Screws and other loose hardware can fall from a vacuum chamber into the turbomolecular pump below it. This part guards the pump's inlet.

- It must stop anything of 3 mm or more.
- Gas flow: the bare inlet pumps an estimated 190 l/s of nitrogen; at least 130 must remain.
- Datum: an upward-facing ledge in the inlet, from 99 to 102 mm in diameter, inside a 102 mm bore.
- A snap ring of 1.5 mm wire holds the part down. Its groove starts 0.4 mm above the ledge, and the ring narrows the bore to 100.2 mm.
- Below: a rotor 100 mm across, turning at 60,000 rpm, its top 2.9 mm under the ledge. Its blades start outside a 46 mm hub. The part must not be pushed into it by falling hardware.
- Above: a seal ring with a 98 mm bore, its underside 5 mm over the ledge.
- High vacuum, bake-out at 100 °C, sudden venting to air.
- 1,500 a year.

Open area and distance from the rotor pull against stiffness here. I punch the screen from 0.4 mm 304 sheet and then draw its rim. This steel is ductile enough to draw and can stay bare in high vacuum.

The holes are hexagons 2 mm across flats at 2.5 mm pitch, which stop 3 mm hardware. They leave (2/2.5)² = 64% of the mesh open. I estimate that 150 l/s remains, still to be tested. The webs are 0.5 mm wide, more than the sheet's thickness, so that they survive punching. A plain land 33 mm long in the middle lies over the hub, where it covers no blades.

A flat sheet would sit 2.9 mm above the rotor. The drawn rim lifts the mesh by 3.5 mm, to 6.4 mm, and stiffens its edge. The top still clears the seal ring by 1.1 mm. Holes stop short of the bend, so drawing does not tear them.

The flat foot is 101.6 mm across. It drops into the 102 mm bore, and its bend starts inside the snap ring.

CAD program (build123d, mm):

```python
"""Inlet screen."""

from math import hypot, pi, sin
from build123d import *

SCREEN_D, SCREEN_T, SCREEN_FIELD, SCREEN_LAND = 101.6, 0.4, 88.5, (9, 33)
SCREEN_FOOT, SCREEN_TOP, SCREEN_RISE, SCREEN_BEND = 98.5, 94.5, 3.5, 1.2  # a drawn rim stiffens the mesh and holds it 6.4 over the rotor
MESH_AF, MESH_PITCH = 2, 2.5


def mesh_rows():
    """The screen's holes, row by row; a plain land stays in the middle."""
    n = int(SCREEN_FIELD / MESH_PITCH)
    rows = [[((i + j % 2 / 2) * MESH_PITCH, j * MESH_PITCH * sin(pi / 3)) for i in range(-n, n)] for j in range(-n, n)]
    return [[(x, y) for x, y in row if hypot(x, y) < SCREEN_FIELD / 2 and (abs(y) > SCREEN_LAND[0] / 2 or abs(x) > SCREEN_LAND[1] / 2)] for row in rows]


def screen_form(bore, outside, thickness=SCREEN_T):
    """The sheet as drawn, between two diameters."""
    with BuildPart() as form:
        with BuildSketch(Plane.XZ):
            with BuildLine():
                corners = (bore, SCREEN_RISE), (SCREEN_TOP, SCREEN_RISE), (SCREEN_FOOT, 0), (outside, 0)
                FilletPolyline(*[(d / 2, z + SCREEN_T / 2) for d, z in corners], radius=SCREEN_BEND)
            trace(line_width=thickness)
        revolve(axis=Axis.Z)
    return form.part


hole, field = RegularPolygon(MESH_AF / 2, 6, major_radius=False, rotation=30).wire(), SCREEN_FIELD + 1.5 * MESH_AF
mesh = extrude(Face(Wire.make_circle(field / 2), [Pos(at) * hole for row in mesh_rows() for at in row]), SCREEN_T, clean=False)
faces = []
for part in (screen_form(field, SCREEN_D), Pos(0, 0, SCREEN_RISE) * mesh):  # rim and mesh are one sheet
    faces += part.faces() - [part.faces().filter_by(GeomType.CYLINDER).sort_by(SortBy.RADIUS)[0]]

result = Solid(Shell(faces))
```
